- Handhold across the end of a small raised deck in a tunnelling shield, for a crew that mostly crouches there.
- Deck: steel plate about 2 m above the floor, with a 60 mm box beam under each end. The hoop is welded on above that beam.
- At the deck's rear end, a post of 34 mm pipe is welded under the middle of the hoop's top rail.
- Room across the deck, from the tunnel's middle: a hanger plate ends at 525 mm and a ladder's pipe begins at 1,043 mm.
- The ladder's top rail is 34 mm pipe, its centre 500 mm above the deck. The hoop should line up with it.
- Load: 1 kN sideways at the top.
- Wet gloves, frequent knocks.
- 16 needed a year.

One bent pipe gives two legs and a top rail with no joints at the corners for a glove to catch on. I use the ladder's 34 mm pipe with a 4 mm wall, so the hand meets the same size everywhere.

The legs stand at 560 and 1,000 mm, which leaves 18 mm to the hanger and 26 mm to the ladder for welding. The bends have a 100 mm radius, about three pipe diameters, so the pipe doesn't flatten.

Pushed sideways with 1 kN at mid-rail, and with no post to help, each leg takes 500 N × 500 mm = 250 N m. The pipe's section modulus is 2,540 mm³, so the stress is 98 MPa. Pushed right over one leg, that leg takes at most the whole 1 kN: 500 N m and 197 MPa, still under mild steel's 235. At this height the hoop is a handhold and won't stop a standing person from falling. It is 600 mm lower than a usual guardrail of 1,100 mm, and the floor is about 2 m below. So I've asked the designer of the hanger plates, which stand at both ends of the deck, for an anchor eye on each plate for every person up there, rated at 12 kN. The deck isn't used until they are in, and no line is clipped to the hoop.

Everyone up there wears a harness with two lines from its waist ring, one to each end's eye, and each reaches 500 mm from the plate with its eye and hooks. The deck's far end is 700 mm from the rear plate and 630 mm from the front one, so the ring stops 200 and 130 mm short of the ends. With both lines taut it also stops at least 240 mm short of the outer side. A single line would have to be too short to work on, because the deck is only 700 mm long. The two lines keep the wearer crouching. They don't reach the ladder, so whoever gets on or off holds its rail while unclipped.

The eyes and the post are pieces of their own, so the model below is the bent pipe alone.

The model, in CadQuery:

```python
"""Rail hoop. x is outward from the tunnel's middle and y is up; the deck's top is at y = 2440."""

import cadquery as cq

DECK_Z = 2440
PIPE_D = 34
PIPE_T = 4
RAIL_H = 500
HOOP_X = (560, 1000)
HOOP_R = 100

path = (
    cq.Workplane("XY")
    .moveTo(HOOP_X[0], DECK_Z)
    .vLine(RAIL_H - HOOP_R)
    .tangentArcPoint((HOOP_R, HOOP_R))
    .hLine(HOOP_X[1] - HOOP_X[0] - 2 * HOOP_R)
    .tangentArcPoint((HOOP_R, -HOOP_R))
    .vLine(HOOP_R - RAIL_H)
    .wire()
)

result = (
    cq.Workplane("ZX", origin=(HOOP_X[0], DECK_Z, 0))
    .circle(PIPE_D / 2)
    .circle(PIPE_D / 2 - PIPE_T)
    .sweep(path)
)
```
